We need a seal between a robot joint's housing and its plastic cap. The housing's end is a round rim, Ø117 outside and Ø110 inside, but cut off at 16° from square. With the cap screwed home on its own stops, an even 2.1 mm remains between rim and cap. The cap's wall surrounds this gap at Ø117.3 or more, measured square to the housing's axis. The cap's face over the rim begins 55.8 mm from that axis where the rim is highest, and 56.3 mm from it where the rim is lowest.

The joint works in dusty halls with splashing water, and the target is IP54. Fitters take the cap off on site, often overhead, to reach the electronics, then put it back with the same seal. No pressure acts on it. We build 1,800 joints of this size a year.

The stops fix the gap, so the seal only has to be soft and thicker than 2.1 mm. Closed-cell foam 3 mm thick is squeezed by 0.9 mm, or 30%, which takes up unevenness in rim and cap without loading the cap's screws much.

A round rim cut at 16° is an ellipse, longer by 1/cos 16° = 1.04. The ring therefore measures 116.8 × 121.5 mm outside and 110.6 × 115.1 mm inside. At the cap's face that puts it about 0.3 mm outside the line of the housing's bore and 0.3 to 0.8 mm inside the cap's wall. The band is at least 3.1 mm wide, but its inner 0.5 to 1 mm reaches past the cap's face. Its edges stand square to the slanted rim, not along the housing's axis, so where the rim is highest its outer 0.5 mm also hangs past the rim. Only 2.1 to 2.4 mm of it is squeezed. That runs unbroken all round and has no pressure to hold, but an IP54 test of a closed joint must show that it is enough against dust and splashes.

It is die cut from sheet that is self-adhesive on one side. Stuck to the cap, it comes away with it and cannot drop into the joint during overhead work.

CAD program (FreeCAD, mm):

```python
"""Large gasket."""

import math
import FreeCAD as App
import Part
from FreeCAD import Vector

LARGE = dict(
    # housing
    r=58.5,
    rim_slope=16,
    # bores and pockets of the housing
    bore_r=55,
)
GASKET = 3


def gasket_outline(s):
    """Inner and outer radius, and how far the slanted rim draws them out."""
    return s["bore_r"] + 0.3, s["r"] - 0.1, 1 / math.cos(math.radians(s["rim_slope"]))


def gasket(inner, outer, stretch=1):
    """Closed-cell foam, squeezed by nearly a third; those of the caps are self-adhesive on one side"""
    def oval(r):
        edge = Part.Ellipse(Vector(0, 0, 0), r * stretch, r).toShape()
        return Part.Face(Part.Wire(edge)).extrude(Vector(0, 0, GASKET))

    return oval(outer).cut(oval(inner))


result = gasket(*gasket_outline(LARGE))
Part.show(result)
```
